Right-hand skin of a life-size robot falcon, neck to tail. x is forward from the pole, z up from the foot plate, y out from the mid-plane, where the left half joins with strips that slide under this skin.

- Chassis face at y 20.5, M4 nuts at (x 84, z 204) and (-21, 166).
- Neck: axis through (120, 267), 42 degrees above level; a 47 mm flange stands there. The head turns over it, with a 57 mm well that reaches 8 mm up from the neck face.
- Wing: a 29 x 12 mm drum, the rocker, turns at (67, 249), y 54, 20 degrees nose down, in an 18 x 30 mm rubber seal at y 62.5. On its axis sit a 12 mm spacer behind it and a bracket's cheek, rounded to 13 mm across, ahead. The wing rests on a 10 mm rubber pad at (55, 217), y 74.
- Leg: 20 mm, at x -14, y 33, leaning back 6 degrees.
- Half of a 66 mm speaker facing down at (-186, 134), with two of its four M3 screws, which stand on a 53 mm square.
- M6 toggle switch, case 12.2 mm wide, at (-138, 125), y 41.
- M3 seam screw at (-104, 121), y 6.

Gusts reach 90 N. Sun, rain. It must come off sideways. 60 a year, no moulds.

A doubly curved skin with bosses inside, 60 times a year and without moulds, is a job for powder-printed PA12. The wall is 2.5 mm, and the part is laid aslant in the powder bed. The hollow runs on into the tail to about x -277, where the tail is 17 mm deep. Ended at x -242, it would leave a solid lump, 37 mm deep at first and some 60 cm³, and so thick a lump cools slowly and can sink and warp. Some 7 cm³ stay solid at the tip, which thins to 3 mm. The tail's sides are too sharp there for an even 2.5 mm wall, so the hollow's last section is drawn in from them, and the wall grows thicker toward it.

Two hollow posts, 14 mm in diameter, reach in to the chassis. Each ends in a 3 mm floor with a 7 mm hole for a steel sleeve, so the screw clamps steel and the nylon cannot creep loose. The leg's slot is 20.6 mm wide and open to the seam, which lets the shell slide off sideways once the wing and the head are off; the head's well reaches down over the neck's lip.

Round the 49 mm neck opening a lip stands 6 mm high and turns rain aside. The wing's drum gets 0.9 mm of room round it, and a flat seat outside for a rubber seal. Under the tail, 4 mm slots let the sound out. The switch has a 4 mm thick pad with two ribs, 0.3 mm off its case, which stop it turning.

The model, in CadQuery:

```python
"""Right body. It lies at negative y, and is turned 35 degrees nose up about the y axis, as it is printed."""

import math
import cadquery as cq

LEFT = 1
NECK_AT, NECK_RISE = (120, 0, 267), 42  # middle of the neck face; the head's axis above level
NECK = cq.Location(NECK_AT, (0, 1, 0), 90 - NECK_RISE)  # z along the head's axis, x toward the throat
HINGE_X, HINGE_Y, HINGE_Z, HINGE_PITCH = 67, 54, 249, 20
SHOULDER = cq.Location((HINGE_X, 0, HINGE_Z), (0, 1, 0), HINGE_PITCH)  # x along the wing hinges
LEG_X, LEG_Y, LEG_LEAN = -14, 33, 6
LEGS = cq.Location((LEG_X, 0, 0), (0, 1, 0), -LEG_LEAN)  # z along the legs
WALL = 2.5
NEST = -35  # body halves and wings lie aslant in the powder bed
BODY_NET = [
    [(80, 0, 311), (83, 21, 308), (92, 38, 298), (105, 50, 284), (120, 54, 267), (135, 50, 250), (148, 38, 236), (157, 21, 226), (160, 0, 223)],
    [(67, 0, 308), (70, 23, 304), (78, 43, 291), (89, 55, 273), (106, 58, 252), (125, 54, 232), (143, 42, 215), (155, 23, 206), (157, 0, 206)],
    [(49, 0, 303), (52, 24, 300), (59, 49, 285), (71, 65, 262), (90, 67, 234), (112, 65, 207), (133, 53, 188), (147, 30, 179), (149, 0, 180)],
    [(25, 0, 304), (28, 25, 299), (35, 52, 285), (48, 71, 258), (67, 75, 220), (88, 71, 185), (109, 57, 163), (123, 33, 155), (124, 0, 156)],
    [(5, 0, 296), (8, 25, 292), (15, 52, 279), (28, 72, 253), (43, 75, 209), (60, 71, 171), (77, 59, 150), (87, 34, 144), (88, 0, 144)],
    [(-11, 0, 288), (-8, 25, 284), (-2, 51, 272), (10, 71, 248), (21, 74, 201), (33, 71, 160), (44, 59, 139), (49, 38, 137), (50, 0, 137)],
    [(-24, 0, 281), (-22, 25, 278), (-17, 50, 266), (-6, 70, 243), (4, 73, 193), (11, 68, 143), (19, 58, 118), (24, 44, 118), (27, 0, 119)],
    [(-36, 0, 276), (-34, 25, 273), (-30, 50, 262), (-21, 70, 239), (-9, 73, 185), (-4, 62, 114), (6, 57, 88), (9, 46, 88), (14, 0, 88)],
    [(-46, 0, 271), (-45, 25, 269), (-42, 49, 258), (-33, 69, 235), (-18, 73, 179), (-9, 58, 93), (-2, 54, 60), (-1, 46, 58), (4, 0, 54)],
    [(-56, 0, 266), (-55, 24, 264), (-53, 49, 254), (-45, 68, 232), (-24, 72, 175), (-15, 56, 75), (-5, 54, 51), (-4, 45, 50), (2, 0, 45)],
    [(-65, 0, 261), (-65, 24, 259), (-63, 49, 250), (-56, 67, 228), (-34, 72, 172), (-20, 54, 65), (-19, 54, 49), (-18, 45, 48), (-16, 0, 44)],
    [(-75, 0, 256), (-75, 24, 254), (-73, 48, 246), (-67, 67, 225), (-45, 71, 170), (-26, 56, 74), (-33, 54, 48), (-34, 45, 48), (-36, 0, 46)],
    [(-86, 0, 251), (-85, 24, 250), (-84, 48, 241), (-78, 66, 220), (-53, 71, 170), (-34, 58, 92), (-36, 55, 57), (-36, 46, 56), (-37, 0, 53)],
    [(-97, 0, 246), (-97, 24, 245), (-95, 47, 236), (-90, 65, 216), (-66, 71, 170), (-46, 61, 110), (-42, 57, 85), (-42, 46, 83), (-44, 0, 82)],
    [(-113, 0, 240), (-112, 23, 238), (-110, 47, 229), (-106, 63, 209), (-89, 70, 170), (-72, 65, 133), (-64, 57, 113), (-62, 43, 110), (-62, 0, 109)],
    [(-136, 0, 228), (-135, 23, 227), (-134, 43, 217), (-130, 58, 200), (-120, 67, 168), (-111, 67, 140), (-105, 60, 126), (-103, 39, 124), (-102, 0, 122)],
    [(-166, 0, 211), (-166, 22, 210), (-165, 41, 202), (-164, 55, 186), (-159, 65, 161), (-155, 68, 139), (-151, 62, 128), (-149, 37, 126), (-147, 0, 126)],
    [(-204, 0, 188), (-204, 21, 187), (-205, 39, 181), (-204, 53, 169), (-203, 65, 152), (-202, 70, 136), (-201, 64, 127), (-199, 36, 126), (-198, 0, 126)],
    [(-243, 0, 164), (-244, 21, 164), (-244, 38, 161), (-244, 54, 154), (-244, 66, 144), (-242, 73, 134), (-241, 67, 126), (-240, 35, 126), (-239, 0, 126)],
    [(-281, 0, 144), (-281, 21, 146), (-282, 38, 145), (-281, 53, 144), (-280, 66, 140), (-279, 74, 133), (-278, 68, 127), (-279, 35, 126), (-278, 0, 126)],
    [(-288, 0, 131), (-288, 18, 131), (-288, 34, 131), (-288, 47, 131), (-288, 56, 131), (-288, 62, 130), (-288, 57, 128), (-288, 33, 128), (-288, 0, 128)],
]
TAIL_SOLID = -265  # behind this the tail's sides are too sharp for an even wall
TAIL_END = (0.92, 0.6, 134)  # the hollow's last section: shares of the tail's width and depth, and the height it shrinks toward
LEG_D = 20
INNER, SHEET = 16.5, 4  # half the gap between the chassis plates, and their thickness
OUTER = INNER + SHEET
BLOCK_LOW = 72
FRONT_POST, POST_D, POST_BORE, POST_FLOOR = (84, 204), 14, 10, 3  # where the shells are screwed on
SHELL_LIMITER = 7
ROCKER_BOSS = 2
ROCKER_R = 14.5
ROCKER_T = 12
BRACKET_T = 3
CHEEK_R = 6.5
CLIP_GROOVE = (5, 0.75)
END_PLAY, CLIP_PLAY = 0.2, 0.5
ROCKER_PLAY, ROCKER_SIDE_PLAY = 0.9, 1.1  # round and beside the rocker in the shell
SEAL_Y = 62.5
SEAL_W = 18
SEAL_H = 30
SEAL_WINDOW = (11.2, 22.8)
SEAL_FLOAT = 0.7  # beside the seal in its seat, so that it centres on the rocker before it is bonded
HOOD = [(57, -SEAL_H / 2), (SEAL_Y, -SEAL_H / 2), (SEAL_Y, SEAL_H / 2), (57, 17)]  # the flat behind the seal (y, z)
SLEEVE_Y = 77
REST_Z = -34
DECK_HOLE = 49
LIP_H = 6
HATCH_AT = (-26, 74, 195)
HATCH_TILT = 10
CHIMNEY = (0, 29.5)
SPEAKER_AT = (-186, 0, 134)
SPEAKER_RING_T = 3
SOUND_SLOTS, SOUND_SLOT_W = [(4, 50), (11, 46), (18, 38), (25, 20)], 4  # y and length
TOGGLE_AT = (-138, -41, 125)
PANEL = 4
KEEL_AT, KEEL_TILT, KEEL_WALL = (-104, -6, 120.8), 11, 3.3  # the screw that shuts the belly's seam
PRINT_PLAY = 0.3  # round what is set into a sintered piece
CLEAR = {3: 3.4, 4: 4.5, 5: 5.5, 6: 6.6}  # ISO 273
INSERT_D = 4
BUSH_FLANGE_T = 1
SPEAKER_D = 66
SPEAKER_PITCH = 53
SPEAKER_CUT = 61
SPEAKER_FLANGE = 0.8
SPEAKER_CARD = 2
PAD_D, PAD_H = 10, 3
TOGGLE_CASE = (13.2, 12.2, 9.7)
ROCKER_HALF = ROCKER_T / 2 + ROCKER_BOSS
CHEEK_X = ROCKER_HALF + END_PLAY + BUSH_FLANGE_T  # inner face of the hinge bracket's front cheek
CLIP_X = CHEEK_X + BRACKET_T + CLIP_PLAY
SHAFT_X = CLIP_X + CLIP_GROOVE[1] + 2


def unit(angle):
    return math.cos(math.radians(angle)), math.sin(math.radians(angle))


def faired(poles, steps, closed=False):
    """Points on the cubic B-spline of a control polygon, steps to a span."""
    poles = poles[-1:] + poles + poles[:2] if closed else poles
    spans = len(poles) - 3
    knots = list(range(-3, spans + 4)) if closed else [0] * 3 + list(range(spans + 1)) + [spans] * 3
    points = []
    for i in range(spans * steps + (not closed)):
        u, k = i / steps, min(i // steps, spans - 1)
        d = [tuple(p) for p in poles[k:k + 4]]
        for r in (1, 2, 3):
            for j in range(3, r - 1, -1):
                f = (u - knots[k + j]) / (knots[k + j + 4 - r] - knots[k + j])
                d[j] = tuple(a + (b - a) * f for a, b in zip(d[j - 1], d[j]))
        points.append(d[3])
    return points


def sections(net, along, around):
    """Even sections through a closed control net. It is given by its left half, and its sections start at the keel."""
    net = [row[::-1] + [(x, -y, z) for x, y, z in row[1:-1]] for row in net]
    rows = zip(*(faired(list(column), along) for column in zip(*net)))
    return [[cq.Vector(*p) for p in faired(list(row), around, True)] for row in rows]


def raised(rows, height):
    """The sections moved outward along the surface's normal by height."""
    last, count = len(rows) - 1, len(rows[0])

    def normal(i, j):
        across_row = rows[i][(j + 1) % count] - rows[i][j - 1]
        return across_row.cross(rows[min(i + 1, last)][j] - rows[max(i - 1, 0)][j]).normalized()

    middle = rows[last // 2]
    way = math.copysign(1, normal(last // 2, count // 2).dot(middle[count // 2] - sum(middle, cq.Vector()) * (1 / count)))
    return [[p + normal(i, j) * (way * height) for j, p in enumerate(row)] for i, row in enumerate(rows)]


def flattened(row, plane=None):
    """A section laid into a plane, its own mean plane if none is given."""
    if plane:
        origin, normal = plane.origin, plane.zDir
    else:
        origin = sum(row, cq.Vector()) * (1 / len(row))
        normal = sum(((a - origin).cross(b - origin) for a, b in zip(row, row[1:] + row[:1])), cq.Vector()).normalized()
    return [p - normal * (p - origin).dot(normal) for p in row]


def lofted(rows, start):
    """The solid through the sections, with flat ends."""
    rows = [flattened(rows[0], start), *rows[1:-1], flattened(rows[-1])]
    steps = list(range(len(rows[0]) + 1))
    wires = [cq.Wire.assembleEdges([cq.Edge.makeSpline(row, periodic=True, parameters=steps)]) for row in rows]
    return cq.Workplane(obj=cq.Solid.makeLoft(wires))


def body_sections():
    return sections(BODY_NET, 3, 4)


def body_skin():
    return lofted(body_sections(), cq.Plane(NECK))


def body_room(wall=WALL):
    outside = body_sections()
    rows = [row for row in raised(outside, -wall) if row[0].x > TAIL_SOLID]
    width, depth, middle = TAIL_END
    rows.append([cq.Vector(p.x, p.y * width, middle + (p.z - middle) * depth) for p in outside[-2]])
    return lofted(rows, cq.Plane(NECK * cq.Location((0, 0, -wall))))


def facing(origin, z, x):
    return cq.Location(cq.Plane(cq.Vector(*origin), cq.Vector(*x), cq.Vector(*z)))


def spot(frame, *point):
    return (frame * cq.Location(cq.Vector(*point))).toTuple()[0]


def across(xz, y, side):
    """A place on one side of the bird, with z pointing outward."""
    return facing((xz[0], side * y, xz[1]), (0, side, 0), (1, 0, 0))


def at(place, *offset):
    """A workplane at a place, or at an offset within it."""
    return cq.Workplane(cq.Plane(place * cq.Location(cq.Vector(*offset)) if offset else place))


FLIP = cq.Location((0, 0, 0), (1, 0, 0), 180)
HATCH_PLACE = facing(HATCH_AT, (0, 1, 0), (unit(HATCH_TILT)[0], 0, unit(HATCH_TILT)[1]))
KEEL = cq.Location(KEEL_AT, (0, 1, 0), KEEL_TILT) * FLIP
SPEAKER = cq.Location(SPEAKER_AT) * FLIP
TOGGLE = cq.Location(TOGGLE_AT) * FLIP
ROCKER = SHOULDER * facing((0, HINGE_Y, 0), (1, 0, 0), (0, 1, 0))  # x outward, y up
SEAL = SHOULDER * facing((0, SEAL_Y, 0), (0, 1, 0), (1, 0, 0))
CHIMNEY_AT = spot(HATCH_PLACE, *CHIMNEY, 0)
POSTS = [FRONT_POST, (CHIMNEY_AT[0], CHIMNEY_AT[2])]


def half_shell():
    """The left half of the body with all that both halves have."""
    pads = (
        at(SHOULDER * facing((0, 0, 0), (1, 0, 0), (0, 1, 0)))
        .polyline(HOOD).close().extrude(SEAL_W / 2, both=True)
        .union(
            at(SHOULDER * facing((0, SLEEVE_Y - PAD_H, REST_Z), (0, 1, 0), (1, 0, 0)))
            .circle(PAD_D / 2 + 1).extrude(-WALL)
        )
    )

    card = cq.Workplane(origin=(SPEAKER_AT[0], 0, SPEAKER_AT[2] - SPEAKER_CARD))
    bosses = (
        card.circle(SPEAKER_D / 2).circle(SPEAKER_CUT / 2 - 1).extrude(-10)
        .union(
            cq.Workplane(origin=(SPEAKER_AT[0], 0, SPEAKER_AT[2] - SPEAKER_FLANGE))
            .rarray(SPEAKER_PITCH, SPEAKER_PITCH, 2, 2).circle(3.5).extrude(-10)
        )
        .union(
            cq.Workplane(origin=(SPEAKER_AT[0], 0, SPEAKER_AT[2] - SPEAKER_CARD))
            .rarray(SPEAKER_PITCH, SPEAKER_PITCH, 2, 2).circle(5).extrude(-10)
        )
        .union(at(SEAL, 0, 2, -WALL).rect(SEAL_W + 2 * WALL, SEAL_H + 2).extrude(15))
    )
    for post in POSTS:
        bosses = bosses.union(at(across(post, OUTER, LEFT)).circle(POST_D / 2).extrude(65))

    half = (
        body_skin()
        .union(pads)
        .cut(body_room().cut(bosses))
        # rain lip round the neck bearing
        .union(at(NECK).circle(DECK_HOLE / 2 + WALL).extrude(LIP_H))
        .cut(at(NECK).circle(DECK_HOLE / 2).extrude(LIP_H + 0.5, both=True))
        .intersect(cq.Workplane().box(1000, 1000, 1000, centered=(True, False, True)))
        # seat of the wing seal, and the way of the rocker
        .cut(at(SEAL).rect(SEAL_W + 2 * SEAL_FLOAT, SEAL_H + 2 * PRINT_PLAY).extrude(10))
        .cut(at(SEAL).box(ROCKER_T + 2 * ROCKER_SIDE_PLAY, SEAL_WINDOW[1] + 2, 20))
        .cut(at(ROCKER).circle(ROCKER_R + ROCKER_PLAY).extrude(ROCKER_T / 2 + ROCKER_SIDE_PLAY, both=True))
        .cut(at(ROCKER).circle(CHEEK_R + ROCKER_PLAY).extrude(SHAFT_X, both=True))  # room for the spacer and the bracket's front cheek
    )
    for post in POSTS:
        place = across(post, OUTER, LEFT)
        half = (
            half.cut(at(place).circle(SHELL_LIMITER / 2).extrude(POST_FLOOR))
            .cut(at(place, 0, 0, POST_FLOOR).circle(POST_BORE / 2).extrude(65))
        )

    # open toward the seam, so that the half slides off its leg
    leg_w = LEG_D + 2 * PRINT_PLAY
    half = half.cut(at(LEGS).slot2D(2 * LEG_Y + leg_w, leg_w, 90).extrude(BLOCK_LOW - 12))

    for y, length in SOUND_SLOTS:
        half = half.cut(
            cq.Workplane(origin=(SPEAKER_AT[0], y, SPEAKER_AT[2])).slot2D(length, SOUND_SLOT_W).extrude(-12)
        )

    screws = [(x * SPEAKER_PITCH / 2, -SPEAKER_PITCH / 2) for x in (-1, 1)]
    return (
        half.cut(at(SPEAKER, 0, 0, 10).pushPoints(screws).circle(CLEAR[3] / 2).extrude(-10))
        .cut(at(SPEAKER, 0, 0, 10).pushPoints(screws).circle(3.2).extrude(-SPEAKER_RING_T))
    )


body = (
    half_shell().mirror("XZ")
    .union(at(TOGGLE).circle(10).extrude(-PANEL))
    # ribs that keep the switch from turning
    .union(at(TOGGLE).rarray(1, TOGGLE_CASE[1] + 2 * PRINT_PLAY + 2, 1, 2).rect(8, 2).extrude(-PANEL - 3))
    .cut(at(TOGGLE).circle((6 + PRINT_PLAY) / 2).extrude(-PANEL))
    .union(at(KEEL).circle(INSERT_D).extrude(-KEEL_WALL))
    .cut(at(KEEL).circle(CLEAR[3] / 2).extrude(-KEEL_WALL))
)

result = body.rotate((0, 0, 0), (0, 1, 0), NEST)
```
